- Fills the gap between a gearbox's torque arm and the frame lug that holds it.
- Datum: the arm's face, on the axis of the M8 bolt that joins the two.
- Arm: steel, 5 mm thick, with a rounded end of 20 mm radius.
- Lug: steel, 6 mm thick, its near face 12 mm from the datum.
- An earth terminal on the lug comes within 22 mm of the bolt's axis.
- Load: the gearbox's 118 N m at 90 mm from its shaft, so 1,310 N across the bolt, in both directions. The tightened bolt adds about 16 kN of clamping force.
- Outdoor damp. One machine takes one; 10 a year.

The joint must act as one clamped stack, or the bolt would bend at every reversal. The load passes from the middle of the arm to the middle of the lug, 17.5 mm away: 1,310 × 17.5 = 23 N m.

A ring 20 mm outside and 10 mm inside, under 16 kN, starts to gape only at 16,000 × (20² + 10²) / (8 × 20) = 50 N m, so its faces stay shut. Its 236 mm² carry the clamping force at 68 MPa, which mild steel bears easily.

It is thick-walled tube, 20 × 5 mm, sawn square to 12 mm and zinc-plated. The bore passes the M8 bolt with room to spare, and the outside stays 12 mm clear of the earth terminal.

CAD program (FreeCAD, mm):

```python
"""Arm spacer."""

import FreeCAD as App
import Part
from FreeCAD import Vector

FRAME = 30
FRAME_X = 336
GEARBOX_X = 265
GEARBOX_W = 66
ARM_T = 5
ARM_LUG_T = 6
ARM_X = GEARBOX_X + GEARBOX_W / 2
ARM_SPACER_D, ARM_SPACER_WALL = 20, 5
ARM_SPACER_L = FRAME_X - FRAME / 2 - ARM_LUG_T - ARM_X - ARM_T


def make_ring(bore, outside, height):
    """Washers, sleeves and the like."""
    ring = Part.makeCylinder(outside / 2, height)
    return ring.cut(Part.makeCylinder(bore / 2, height))


result = make_ring(ARM_SPACER_D - 2 * ARM_SPACER_WALL, ARM_SPACER_D, ARM_SPACER_L)
Part.show(result)
```
